On a screwdriving machine the signal tower stands on top of a gantry column, a steel tube 40 x 80 outside with 2 mm walls and rounded corners. This part closes the tube and carries the tower.

From the tube's centre, the tower's foot has four M4 screws on 24 x 36, the 24 across the tube's narrow side. They reach 6 mm below the foot. The tower's cable comes up the middle of the tube in a bush for an 8.5 mm hole. The tower is 250 tall, and a knock of 50 N at its top should not tear it off. The column is painted afterwards. We need 200 a year.

A flat plate does the job, so I cut it by laser from 5 mm S235, weld it onto the tube and paint it with the column. Mild steel matches the tube and welds easily. The outline is the tube's own, 40 x 80 with 4 mm corners, and leaves no ledge.

The thickness comes from the threads. A 50 N knock 250 up gives 12.5 N m. Across the narrow 24 mm spacing two screws share it, 12,500 / (2 × 24) = 260 N each. In 5 mm an M4 screw has seven threads, which carry that easily and survive being undone. A 2 mm plate would have fewer than three. The screws reach 1 mm through, so the full thickness is used. An 8.5 mm hole in the middle takes the cable's bush.

The part in build123d (millimetres):

```python
"""Tower cap."""

from build123d import *

UP = (0, 0, 1)
CUT, BOTH, HERE = Mode.SUBTRACT, (-1, 1), Location()
PITCH = {3: 0.5, 4: 0.7, 5: 0.8, 6: 1, 8: 1.25, 10: 1.5, 16: 1.5}  # ISO metric; M16 is the fine thread of ISO 6432


def seats(way, points):
    """Places for screws and their holes: each one's z axis points out of the work, along way."""
    return [Location(Plane(point, z_dir=way)) for point in points]


def four(across, along, z):
    return [(i * across / 2, j * along / 2, z) for j in BOTH for i in BOTH]


BUSH_D = 8.5
COLUMN = (40, 80)
COLUMN_WALL = 2
CAP = 5
TOWER_SCREWS = seats(UP, four(24, 36, 14))


def at_z(z):
    return Plane.XY.offset(z)


def prism(plane, corners, depth, mode=Mode.ADD):
    """Extrudes a polygon; a corner's third number is its radius."""
    with BuildSketch(plane) as outline:
        Polygon(*[corner[:2] for corner in corners], align=None)
        for u, v, radius in (corner for corner in corners if len(corner) > 2):
            fillet(outline.vertices().sort_by_distance((u, v, 0))[0], radius)
    extrude(outline.sketch, depth, dir=plane.z_dir, mode=mode)


def slab(plane, us, vs, depth, radius=0, mode=Mode.ADD):
    corners = [(us[0], vs[0]), (us[1], vs[0]), (us[1], vs[1]), (us[0], vs[1])]
    prism(plane, [(*corner, radius) if radius else corner for corner in corners], depth, mode)


def across(size):
    return -size / 2, size / 2


def drill(places, d, depth):
    with Locations(*places):
        Cylinder(d / 2, depth, align=(Align.CENTER, Align.CENTER, Align.MAX), mode=CUT)


def tap(places, m, depth, blind=False):
    drill(places, m, depth)
    if blind:
        drill(places, round(m - PITCH[m] + 0.01, 1), depth + 2 * PITCH[m])


tower = True

with BuildPart() as cap:
    slab(at_z(-CAP), across(COLUMN[0]), across(COLUMN[1]), CAP, 2 * COLUMN_WALL)
    if tower:
        drill([HERE], BUSH_D, CAP)
        tap(TOWER_SCREWS, 4, 14 + CAP)
    else:
        tap([HERE], 16, CAP)

result = cap.part
```
